An electrical box slides out like a drawer from under a rail cart's end, and this part hangs its front corner on one side. It also carries the latch that keeps the box shut. Heights count from the part's lower end, where a 40 mm square foot for the slide's rail is welded on. The deck's underside is 273 mm up; the cart's end plate, whose inner face it joins, comes down to 153 mm. The rail needs everything kept at least 226.7 mm from the cart's centre line. The latch turns on an M4 shoulder screw 248 mm from that line and 32 mm up, and rests on an M5 screw 10 mm nearer the line and 7.75 mm up, both facing out of the cart's end. With the 28 kg box drawn out, the part carries about 290 N. Thirty a year.

A 40 x 40 x 5 mm angle does both jobs. One leg lies flat on the end plate and gives the latch its face; the other points back under the deck and stiffens the free length below the plate. With 375 mm² of section, 290 N is less than 1 MPa of direct pull.

It is mild steel S235, sawn to 273 mm, so it reaches from the foot to the deck and has 120 mm of height against the end plate for welding.

Both latch screws go into threads in the 5 mm leg, M4 at 21.3 mm and M5 at 11.3 mm from the heel. Past the shoulder screw's 2 mm undercut, they engage over 0.75 and 1 diameters, enough for a hand latch, and no nuts are needed behind.

The model, in FreeCAD:

```python
"""Keeper hanger. Z = 0 is at half its length, so the lower end lies at Z = -136.5. X runs from the heel away from the cart's centre line, Y back from the end plate."""

import FreeCAD as App
import Part
from FreeCAD import Vector

DECK_T = 12
DECK_Z = 450
UNDER_Z = DECK_Z - DECK_T
BOX_W = 410
SLIDE_T = 12.7
ANGLE_W, ANGLE_T, RAIL_Z = 40, 5, 155
RAIL_Y = BOX_W / 2 + SLIDE_T
RAIL_FLOAT = 4  # each rail is bolted under its hangers with so much play each way, and takes its place from the box
HANGER_Y, HANGER_Z = RAIL_Y + ANGLE_T + RAIL_FLOAT, RAIL_Z + 2 * ANGLE_T
KEEPER_H = 40
KEEPER_Y = 248
KEEPER_Z = 197
KEEPER_STOP = (-10, -(KEEPER_H + 8.5) / 2)  # the screw head that it rests on, shut and open, from the pivot


def angle(leg, length):
    """Equal angle along Z, its heel on the axis."""
    corners = [(0, 0), (leg, 0), (leg, ANGLE_T), (ANGLE_T, ANGLE_T), (ANGLE_T, leg), (0, leg), (0, 0)]
    profile = Part.makePolygon([Vector(x, y, -length / 2) for x, y in corners])
    return Part.Face(profile).extrude(Vector(0, 0, length))


HANGER_L, HANGER_MID = UNDER_Z - HANGER_Z, (UNDER_Z + HANGER_Z) / 2
KEEPER_TAPS = {d: [(KEEPER_Y + y - HANGER_Y, 0, KEEPER_Z + z - HANGER_MID)] for d, (y, z) in ((4, (0, 0)), (5, KEEPER_STOP))}  # M4 and M5
leg = ANGLE_W
length = HANGER_L
holes = KEEPER_TAPS

bar = angle(leg, length)
for d, spots in holes.items():
    for p in spots:
        bar = bar.cut(Part.makeCylinder(d / 2, ANGLE_T, Vector(*p), Vector(0, 1, 0)))

result = bar
Part.show(result)
```
